- On top of a drone's mast sits a satellite antenna with a built-in compass. This piece joins the two.
- Mast: a plain laminate rod, 4 mm across. Datum: its top end.
- Antenna: a puck 50 mm across, 12 mm high and 35 g, with a flat underside 46 mm wide. It brings its own adhesive film and sits level, 3 mm above the datum.
- The antenna's lead runs down beside the mast.
- Nothing magnetic may stand near the compass.
- Load: a 10 N knock on the puck's edge.
- Used outdoors from −10 to 40 °C; 40 are needed a year.

The compass rules out ordinary steel, so I use aluminium 6061. The piece is round throughout, and turning makes it from bar in a few cuts.

The adhesive film needs area, and the rod needs length. A 28 mm disc gives the film 616 mm², and a knock on the puck's edge works against that full width. The disc stays smaller than the puck, so the lead can leave beside it.

Below, an 8 mm stem holds the rod in a 4.1 mm hole, 9 mm deep, for bonding. That is more than twice the rod's diameter, and a wall of nearly 2 mm remains around it. The hole stops 3 mm below the top face, which sets the puck's height without measuring.

A cone joins stem and disc. The rim can then thin to 1.5 mm, and little weight is left at the top of a slender mast.

CAD program (CadQuery, mm):

```python
"""Antenna seat. z = 0 is the stem's lower end; the mast's top end, the brief's datum, lies at z = 9."""

import cadquery as cq

MAST_D = 4
SEAT_D = 28
SEAT_H = 12
SEAT_GRIP = 9
SEAT_PROFILE = [(4, 0), (4, SEAT_H - 4), (SEAT_D / 2, SEAT_H - 1.5)]


def half_section(*points):
    """The half section (radius, z) of a round piece."""
    return cq.Workplane("XZ").polyline(points).close()


section = half_section((0, 0), *SEAT_PROFILE, (SEAT_D / 2, SEAT_H), (0, SEAT_H))
seat = (
    section.revolve(360, (0, 0, 0), (0, 1, 0))
    .faces("<Z")
    .workplane(origin=(0, 0, 0))
    .hole(MAST_D + 0.1, SEAT_GRIP)
)

result = seat
```
